In a racing simulator the steering motor hangs on a level arm between the driver's knees, welded to an upright.

Distances are from the upright's axis, toward the driver:
- The upright is a tube, 40 mm wide and 60 mm deep.
- The motor's plate is 56 mm wide where it meets the arm, 389 mm away on the arm's centre line, and leans 10° from upright.
- Three cables of 10, 8 and 5 mm come up inside the upright and leave through the arm's top at 186 mm, in a 25 mm rubber sleeve.
- A cover's pillar screws into an M6 rivet nut in the top at 7 mm. The nut grips 0.5 to 3 mm.
- A flat shelf for electronics is welded on top.
- Loads: 300 N at the wheel, 460 mm away, and 25 N·m of steering torque.
- Three a year.

The cables settle the form: a hollow arm takes them from the upright to their outlet with nothing hanging at the driver's knees. Mild steel box tube, 40 × 60 × 3 mm, matches the upright, and the two meet in a 45° mitre whose edges line up all round for welding. The other end is sawn at 10° to lie flat on the motor's plate.

With the 60 mm side upright, 300 N at 460 mm is about 139 N·m and gives 16 MPa at the upright. The steering torque twists the closed section with only 2 MPa.

The wall of 3 mm is also the most that the rivet nut grips. Its 9 mm hole and the 25 mm cable hole go through the top wall only, so the lower one stays whole.

The model, in build123d:

```python
"""Steering arm. X runs along its centre line, away from the driver, with the upright's axis at x = 132; Z points up."""

import math
from build123d import *

BREAK = 0.5  # edge break and lead-in
RIVET_D = 9
COVER_PILLARS = (125, 485)
WHEEL_AT = (-330, 1800)
COLUMN_TILT = 10
HUB_PILOT_T = 3
RELEASE_LENGTH = 50
SERVO_REACH = 50
STRUT, STRUT_Y, ARM_TOP, ARM_WAY = (40, 60, 3), 132, 1685, (-54, 25)  # the cables run inside strut and arm
ARM_Z = ARM_TOP - STRUT[1] / 2
COLUMN_END = HUB_PILOT_T - RELEASE_LENGTH  # along the column from the back of the wheel
SERVO_FACE = COLUMN_END - BREAK - SERVO_REACH


def box_tube(width, height, wall, start, end, mitres=(0, 0), bevels=(0, 0)):
    """A length of box tube along X, with its ends sawn at an angle about Z (mitres) or Y (bevels)."""
    with BuildPart() as tube:
        with BuildSketch(Plane.YZ.offset(start - 2 * height)):
            RectangleRounded(width, height, 2 * wall)
            RectangleRounded(width - 2 * wall, height - 2 * wall, wall, mode=Mode.SUBTRACT)
        extrude(amount=end - start + 4 * height)
        for x, mitre, bevel, keep in zip((start, end), mitres, bevels, (Keep.TOP, Keep.BOTTOM)):
            split(bisect_by=Plane((x, 0, 0), z_dir=(1, -math.tan(math.radians(mitre)), -math.tan(math.radians(bevel)))), keep=keep)
    return tube.part


def cut_holes(plane, *holes):
    """Round cutters (u, v, diameter), to be extruded through a panel."""
    with BuildSketch(plane) as cutters:
        for u, v, d in holes:
            with Locations((u, v)):
                Circle(d / 2)
    return cutters.sketch


def column_plane(along=0):
    """Square to the steering column, so far toward the driver from the back of the wheel."""
    tilt = math.radians(COLUMN_TILT)
    return Plane((0, *WHEEL_AT), x_dir=(1, 0, 0), z_dir=(0, -math.cos(tilt), math.sin(tilt))).offset(along)


def arm_cut():
    face = column_plane(SERVO_FACE).origin
    return dict(start=face.Y - (face.Z - ARM_Z) * math.tan(math.radians(COLUMN_TILT)), end=STRUT_Y, bevels=(COLUMN_TILT, 45))


with BuildPart() as arm:
    add(box_tube(*STRUT, **arm_cut()))
    extrude(cut_holes(Plane.XY, (ARM_WAY[0], 0, ARM_WAY[1]), (COVER_PILLARS[0], 0, RIVET_D)), STRUT[1], mode=Mode.SUBTRACT)

result = arm.part
```
